- Presses down a pack of abrasive card, 10 mm wide, while a knife edge cuts up through it from below.
- Datum: the push stem's vertical axis, at the top of a 50 mm pack. Packs may be 10 mm lower.
- Stem: M8 stud 12 mm long under a 14 mm shoulder, which seats 54 mm above the pack.
- The card's support begins 16 mm in front of the axis; the edge comes through 19 mm in front and must not strike metal.
- Card channel: 10.4 mm wide. On the lowest pack its right wall reaches 31 mm above the card; higher up there are 8 mm from the axis to the wall. The left wall reaches 7 mm.
- A fixed bridge stands 21 mm behind the axis.
- Force up to 320 N, rubbing grit.
- It rides on a head of limited weight.
- 60 a year.

The foot has to enter a 10.4 mm channel, so it is 10 mm wide, with 0.2 mm on each side. Its face runs from 26 mm in front of the axis to 20 mm behind, 1 mm clear of the bridge.

A groove 4 mm wide and 3 mm deep lies across the face, 19 mm in front, where the edge comes out. The body above is only 20 mm long to the front, so a 6 mm nose carries the face forward; without it the groove would break out at the front.

An M8 hole needs more than 10 mm of width, so the upper part is 14 mm wide and leaves 3 mm beside the thread. It widens 24 mm up on the left but only 34 mm up on the right, which clears the right wall by 3 mm on the lowest pack.

I mill it from both sides in 6061, for low weight, and hard anodise it against the grit.

The part in CadQuery (millimetres):

```python
"""Presser."""

import cadquery as cq

GRIP_RESERVE = 10
CARD_W = 10
ANVIL_Y = -16  # 3 mm behind the middle of a 2 mm blade
PRESSER_L = 40
PRESSER_W = 14
PRESSER_ZS = (24, 54)
PRESSER_NOSE = 6
EDGE_Y, EDGE_GROOVE = ANVIL_Y - 3, (4, 3)  # the edge comes out of the pack into this groove in the presser
STEM_ENDS = (12, 32)

half, (neck, top) = PRESSER_L / 2, PRESSER_ZS

presser = (
    cq.Workplane("YZ")
    .polyline([
        (-half - PRESSER_NOSE, 0),
        (half, 0),
        (half, top),
        (-half, top),
        (-half, neck - 4),
        (-half - PRESSER_NOSE, neck - 10),
    ])
    .close()
    .extrude(CARD_W / 2, both=True)
    .edges("|X")
    .edges(cq.selectors.NearestToPointSelector((0, -half, neck - 4)))
    .fillet(6)
)

head = (
    cq.Workplane("XY", origin=(0, 0, neck))
    .rect(PRESSER_W, PRESSER_L)
    .extrude(top - neck)
)
presser = presser.union(head)

# clears the holder's wall on the lowest pack
grip = cq.Workplane("XY", origin=(CARD_W / 2, -half, neck)).box(
    (PRESSER_W - CARD_W) / 2, PRESSER_L, GRIP_RESERVE, centered=False
)
groove = cq.Workplane("XY", origin=(0, EDGE_Y, 0)).box(
    CARD_W, EDGE_GROOVE[0], EDGE_GROOVE[1], centered=(True, True, False)
)
presser = presser.cut(grip).cut(groove)

presser = (
    presser.faces(">Z")
    .workplane(origin=(0, 0, top))
    .hole(8, STEM_ENDS[0] + 2.5)
)

result = presser
```
